Please design one half of a split nut that drives a paste syringe. The split runs through the axis; the other half has two 1.1 mm holes, right through a 1.4 mm web, 4.9 mm either side of the axis and 2.5 mm forward of the datum, to line up on.

Datum: the back of the grip that slides over both halves from the front. The grip has a 12 mm taper seat, 0.5° a side, 10 mm deep, and a keyway 15.8 x 3.8 mm along the split, narrowing 3° a side over 8.5 mm. The keyway opens into hollow wings with floors at 2.3 mm, where the nut must latch.

The barrel brings a hexagon 8.8 mm across flats at 5.1 to 6.4 mm, a 10.3 mm flange to 8 mm and an 8.8 mm neck to 10.1 mm. The spindle is a right-hand 7 x 1 trapezoid, 6.85 mm over its crests and 5.7 mm at the root; its handle must stop 1.5 mm behind the datum. Thrust reaches 300 N and torque 0.3 N m. Quantity: 1,000,000 yearly.

Because the nut is split, its thread, lip and latches all come finished out of a two-plate mould. I use acetal, which slides well and springs.

A 9.2 mm boss reaches 1.5 mm behind the grip and stops the handle. With it the thread has about six turns, bearing on some 51 mm², so 300 N is 6 MPa. In front, a cup takes the flange behind a lip 2 mm thick with an 8.9 mm bore, and a socket holds the hexagon.

The outside is 0.08 mm larger than the taper seat, so the grip squeezes the halves shut. A 1 mm key fills the end of the keyway and takes the torque.

Each side has a latch 0.8 mm thick at its root. It bends 0.5 mm through the keyway. As it thickens to about 1.5 mm at the catch, the bending gathers at the root: about 4% strain if the root is taken as rigid, which acetal stands for a single assembly. Bent, its tip dips about 0.15 mm, so the catch face sits 0.3 mm above the floor. Two 0.95 mm pegs enter the other half's holes.

CAD program (CadQuery, mm):

```python
"""Lower nut."""

from math import cos, radians, tan
import cadquery as cq

LEAD_IN = 0.2
CORNER_R = 0.25
PLAY = 0.1
PITCH, THREAD_ANGLE, HANDLE_AT = 1, 30, 51.5
ROD_MINOR = 5.7
NUT_MAJOR, NUT_MINOR, NUT_FLAT, SINK_ANGLE = 7.1, 6, 0.35, 120
NUT_L, NUT_D, BOSS_L = 5, 9.2, 1.5  # six full turns with the boss behind the grip, which stops the handle
STROKE = HANDLE_AT - BOSS_L
NUT_START = PITCH + STROKE % PITCH  # behind the boss, in step with the spindle's thread
GRIP_BACK = 2.3  # the floor of the hollow wings
HEX_AF, HEX_L, THRUST_D, NECK_AT, NECK_D, NECK_R = 8.8, 1.3, 10.3, 2.9, 8.8, 0.15
SEAT_D = 12
SEAT_L = 10
SEAT_DRAFT = 0.5
SEAT_TIGHT = 0.08
NUT_WALL = 1
PEG_D = 0.95
PEG_L = 1.6
PEG_X = 4.9
KEY_SPAN, KEY_W, KEY_L, KEY_R, KEY_DRAFT = 15.8, 3.8, 8.5, 0.5, 3  # the keyway across the grip's back
LATCH_W, LATCH_T, LATCH_GAP, CATCH, HEEL_L = 2.8, 0.8, 0.5, 0.5, 0.5
CATCH_PLAY = 0.3  # a bent latch's tip dips toward the wing's floor, and needs this room to spring out over it
BARREL_AT = NUT_L + PLAY


def threaded(major, minor, flat, length):
    """A threaded rod from z = 0 down to -length."""
    depth = (major - minor) / 2 + 0.05
    mouth = flat / 2 + depth * tan(radians(THREAD_ANGLE / 2))
    groove = (
        cq.Workplane("XZ", origin=(minor / 2, 0, 0))
        .polyline([(0, -flat / 2), (depth, -mouth), (depth, mouth), (0, flat / 2)])
        .close()
        .sweep(cq.Wire.makeHelix(PITCH, PITCH, minor / 2), isFrenet=True)
        .val()
    )
    turns = [
        groove.moved(cq.Location((0, 0, -(turn + 0.75) * PITCH), (0, 0, 1), -90))
        for turn in range(-1, int(length / PITCH) + 3)
    ]
    rod = cq.Workplane("XY").circle(major / 2).extrude(-length)
    return cq.Workplane(obj=rod.val().cut(*turns))


def seat_r(z, tight=0):
    """The radius of the nut's taper seat, at z from the grip's back."""
    return (SEAT_D + tight) / 2 - z * tan(radians(SEAT_DRAFT))


def split_nut():
    """Both halves, shut. Each comes out of a plain mould with its thread finished."""
    tube, flange, lip, web = NUT_D / 2, THRUST_D / 2, (NECK_D + PLAY) / 2, SEAT_D / 2
    cup_z, flange_z, lip_z = NUT_L - NUT_WALL, NUT_L + HEX_L, BARREL_AT + NECK_AT
    heel, heel_z, catch_z, root_z = KEY_SPAN / 2 - LEAD_IN, GRIP_BACK - HEEL_L, GRIP_BACK + CATCH_PLAY, KEY_L - NUT_WALL

    # Boss, a plate that closes the grip's back, and a cup round the barrel's end
    outside = (
        cq.Workplane("XZ")
        .polyline([
            (0, -BOSS_L), (tube, -BOSS_L), (tube, 0),
            *[(seat_r(z, SEAT_TIGHT), z) for z in (0, NUT_WALL)],
            (tube, NUT_WALL), (tube, cup_z),
            *[(seat_r(z, SEAT_TIGHT), z) for z in (cup_z, SEAT_L)],
            (0, SEAT_L),
        ])
        .close()
        .revolve(360, (0, 0, 0), (0, 1, 0))
        .edges(cq.selectors.RadiusNthSelector(0))
        .fillet(CORNER_R)
        .faces(">Z")
        .edges()
        .chamfer(LEAD_IN)
    )

    # The key takes the torque and closes the keyway
    key = (
        cq.Workplane("XY")
        .placeSketch(cq.Sketch().rect(KEY_SPAN - PLAY, KEY_W - PLAY).vertices().fillet(KEY_R))
        .extrude(NUT_WALL, taper=KEY_DRAFT)
    )

    # A latch springs into each hollow wing and catches just above its floor; the heel keeps it from splaying
    latches = (
        cq.Workplane("XZ", origin=(0, LATCH_W / 2, 0))
        .polyline([
            (0, NUT_WALL), (web, NUT_WALL), (web, root_z), (web + LATCH_GAP, root_z),
            (heel - LATCH_T, heel_z), (heel, heel_z), (heel, catch_z),
            (heel + PLAY + CATCH, catch_z), (web + LATCH_GAP + LATCH_T, root_z),
            (web + LATCH_T, KEY_L - PLAY), (0, KEY_L - PLAY),
        ])
        .close()
        .extrude(LATCH_W)
        .edges(cq.selectors.BoxSelector(
            (web - 0.1, -0.1, root_z - 0.1), (web + LATCH_GAP + 0.1, 0.1, root_z + 0.1)
        ))
        .fillet(LEAD_IN)
        .mirror("YZ", union=True)
    )

    # Room for the barrel's flange behind a lip, the hexagon's socket, and the countersunk thread
    room = (
        cq.Workplane("XZ")
        .polyline([(0, flange_z), (flange, flange_z), (flange, lip_z), (lip, lip_z), (lip, SEAT_L), (0, SEAT_L)])
        .close()
        .revolve(360, (0, 0, 0), (0, 1, 0))
        .edges("%CIRCLE")
        .filter(lambda edge: abs(edge.Center().z - lip_z) < 0.01)
        .fillet(NECK_R)
    )
    socket = (
        cq.Workplane("XY", origin=(0, 0, NUT_L))
        .polygon(6, (HEX_AF + PLAY) / cos(radians(30)))
        .extrude(HEX_L)
    )
    thread = (
        threaded(NUT_MAJOR, NUT_MINOR, NUT_FLAT, NUT_START + BOSS_L + NUT_L + PITCH)
        .rotate((0, 0, 0), (1, 0, 0), 180)
        .translate((0, 0, -BOSS_L - NUT_START))
    )
    return (
        outside.union(key)
        .union(latches)
        .cut(room)
        .cut(socket)
        .faces("<Z")
        .workplane(origin=(0, 0, -BOSS_L))
        .cskHole(ROD_MINOR, NUT_MAJOR + PLAY, SINK_ANGLE)
        .copyWorkplane(cq.Workplane("XY", origin=(0, 0, NUT_L)))
        .cskHole(ROD_MINOR, NUT_MAJOR + PLAY, SINK_ANGLE)
        .cut(thread)
    )


pegs = (
    cq.Workplane("XZ")
    .pushPoints([(PEG_X, NUT_L / 2), (-PEG_X, NUT_L / 2)])
    .circle(PEG_D / 2)
    .extrude(-PEG_L)
)
front = cq.Workplane("XZ").rect(4 * SEAT_D, 4 * SEAT_D).extrude(SEAT_D)

result = split_nut().intersect(front).union(pegs)
```
